- Keeps a toothed belt from running off the end of its pulley; one at each end.
- Datum: the end face of the pulley's teeth. Beyond it the pulley has a plain seat, 44.08 mm in diameter and 2.5 long.
- The teeth are 52.9 mm over their tips and 22 wide. The belt is 20 wide, and its back stands 1.5 mm above the tips.
- Room: a well 62 mm wide round the pulley, and nothing may stand out past the end of the seat.
- It turns at 3,000 rpm and sees only the belt's light sideways push.
- 720 a year.

A light sideways push needs only a thin ring, turned from 6061-T6 and anodised.

The bore is 44 mm, so the ring presses onto its seat with 0.08 mm of interference and needs no screws. At 2 mm thick it ends half a millimetre short of the seat's end.

The outside diameter has to lie between the belt's back, at 52.9 + 2 × 1.5 = 55.9 mm, and the 62 mm well. I choose 58: the rim stands about 1 mm above the belt and 2 mm clear of the wall. A 1 mm chamfer on the edge that faces the belt leads a wandering belt back onto the teeth.

The model, in OpenSCAD:

```openscad
// Pulley flange. z = 0 is its outer face; the chamfered face, at z = 2, lies against the end of the teeth.

$fn = 180;

CHEEK_D = 58;
CHEEK_T = 2;
CHEEK_SEAT_D = 44;
CHEEK_CHAMFER = 1;

// The half section of the flange.
module section() {
    polygon([
        [CHEEK_SEAT_D / 2, 0],
        [CHEEK_D / 2, 0],
        [CHEEK_D / 2, CHEEK_T - CHEEK_CHAMFER],
        [CHEEK_D / 2 - CHEEK_CHAMFER, CHEEK_T],
        [CHEEK_SEAT_D / 2, CHEEK_T]
    ]);
}

module cheek() {
    rotate_extrude() section();
}

cheek();
```
